Two bought wheels carry the rear of the heater on a fixed axle. Please design that axle; distances are from the heater's middle, the same on both sides.

It passes through 13 mm holes in two frame legs, tubes 19 mm across, centred at 228 mm. Loose spacers with a 12.4 mm bore fill 237.5 to 265 mm. The wheel's bearings, made for a 12 mm axle, lie from 265 to 313 mm, and the tyre's middle is at 295 mm. Outside them come a 2 mm thick M10 washer and an M10 domed nut, threaded 12 mm deep.

The wheels must turn freely with the nuts fully tight. At worst the full heater, 680 N, rests on both wheels, and it is dragged over rough ground in wet and mud. One per heater, 40,000 a year.

The nut must tighten against the axle, not the wheel. So each end has a shoulder 313.2 mm from the middle, 0.2 mm beyond the bearings. The washer seats on it, and the wheel keeps that play.

I use bright-drawn C45 bar of 12 mm as it comes, so only the ends are turned; the finish is zinc. Each wheel carries 340 N, 67 mm outside its frame leg, which is 23 Nm. The bar's modulus is π x 12³ / 32 = 170 mm³, so the stress is 134 MPa. C45 yields above 340 MPa, which leaves a factor of 2.5 for jolts.

Each M10 end is 13.5 mm long. The washer takes 2 mm, so 11.5 mm enters the nut and stops 0.5 mm short of its dome. Behind the thread a relief, 7.8 mm across and 3 mm long, lets the thread run out and the washer sit flat.

The model, in CadQuery:

```python
"""Axle."""

import cadquery as cq

WHEEL_Y = 295
AXLE_D = 12
HUB_OUT = 18
AXLE_L, AXLE_THREAD, AXLE_RELIEF, RELIEF_W = 2 * (WHEEL_Y + HUB_OUT + 0.2), 13.5, 7.8, 3  # between the shoulders; M10 ends


def turned(*points):
    """A solid of revolution about z, from (r, z) corners."""
    return cq.Workplane("XZ").polyline(points).close().revolve(360, (0, 0, 0), (0, 1, 0))


z, r = AXLE_L / 2, AXLE_D / 2
end = [(r, z), (AXLE_RELIEF / 2, z), (AXLE_RELIEF / 2, z + RELIEF_W), (5, z + RELIEF_W), (5, z + AXLE_THREAD - 1), (4, z + AXLE_THREAD), (0, z + AXLE_THREAD)]

result = turned(*end, *[(r, -z) for r, z in end[::-1]])
```
